- Ends the travel of a robot's elbow: a lug on the elbow runs against it from either side.
- Datum: a flat, machined seat in an aluminium arm, 27 mm across.
- In the seat's centre is a bore 14 mm across and 5.5 mm deep, then a 9 mm hole through to the arm's other side, where a tool can reach.
- The pin carries a bought polyurethane sleeve, 12.5 mm bore, 25 mm outside, 15 mm long, stretched on.
- The lug passes 7 mm from the seat and overlaps the sleeve's outer part.
- A full-speed hit puts up to 69 N m of bending on the pin at the seat. It must not loosen.
- 300 a year.

All the load is bending at the foot, so the pin gets a wide foot and a strong steel: 42CrMo4, quenched and tempered, turned in one piece and blackened.

The post is 13 mm thick, which stretches the sleeve by half a millimetre. The screw's thread runs up through its root and leaves a section of 185 mm³ there. Even the whole 69 N m at the root gives 69,000 / 185 mm³ = 373 MPa, half of this steel's yield of 750 MPa.

A collar 26 mm across and 3 mm thick spreads the load on the soft aluminium. A 14 mm spigot, 5 mm long, takes the side force, so the screw doesn't. The spigot is tapped M8 for a screw from the far side. At 30 N m it clamps with about 19 kN, and the collar would lift only at 19.3 × 4.2 mm = 81 N m.

CAD program (FreeCAD, mm):

```python
"""J3 stop pin."""

import math
import FreeCAD as App
import Part
from FreeCAD import Vector

LEAD_IN = 0.5
PILOT_PLAY = 0.03  # comes off the spigot; the arm's bore is 14 mm
PITCH = {3: 0.5, 4: 0.7, 5: 0.8, 6: 1, 8: 1.25, 10: 1.5}
DRILL_POINT = 140
J3_POST, J3_COLLAR, J3_SPIGOT = (13, 15), (26, 3), (14, 5)  # the stop pin's three steps: diameter, length
J3_POST_SCREW = (8, 20)


def spin(corners):
    """Revolves corners (radius, place along the axis) about the Z axis."""
    points = [Vector(r, 0, z) for r, z in corners]
    face = Part.Face(Part.makePolygon(points + points[:1]))
    return face.revolve(Vector(0, 0, 0), Vector(0, 0, 1), 360)


def tapped_hole(d, at, depth):
    """A blind tapped hole that opens to -Z at this height."""
    core = round(d - PITCH[d], 2)
    drilled = depth + 3 * PITCH[d]
    point = core / 2 / math.tan(math.radians(DRILL_POINT / 2))
    return spin([
        (0, at + drilled + point),
        (core / 2, at + drilled),
        (core / 2, at + depth),
        (d / 2, at + depth),
        (d / 2, at),
        (0, at),
    ])


J3_POST_TOP = J3_COLLAR[1] + J3_POST[1]


def j3_post_profile():
    """From the collar's seat at z = 0: the post's side, and the spigot's."""
    c, end = LEAD_IN, -J3_SPIGOT[1]
    post, collar, spigot = J3_POST[0] / 2, J3_COLLAR[0] / 2, (J3_SPIGOT[0] - PILOT_PLAY) / 2
    return (
        [(post - c, J3_POST_TOP), (post, J3_POST_TOP - c), (post, J3_COLLAR[1]), (collar, J3_COLLAR[1])],
        [(spigot - c, end), (spigot, end + c), (spigot, 0), (collar, 0)],
    )


post, spigot = j3_post_profile()
part = spin([(0, J3_POST_TOP), *post, *spigot[::-1], (0, -J3_SPIGOT[1])])
part = part.cut(tapped_hole(J3_POST_SCREW[0], -J3_SPIGOT[1], 14))

result = part
Part.show(result)
```
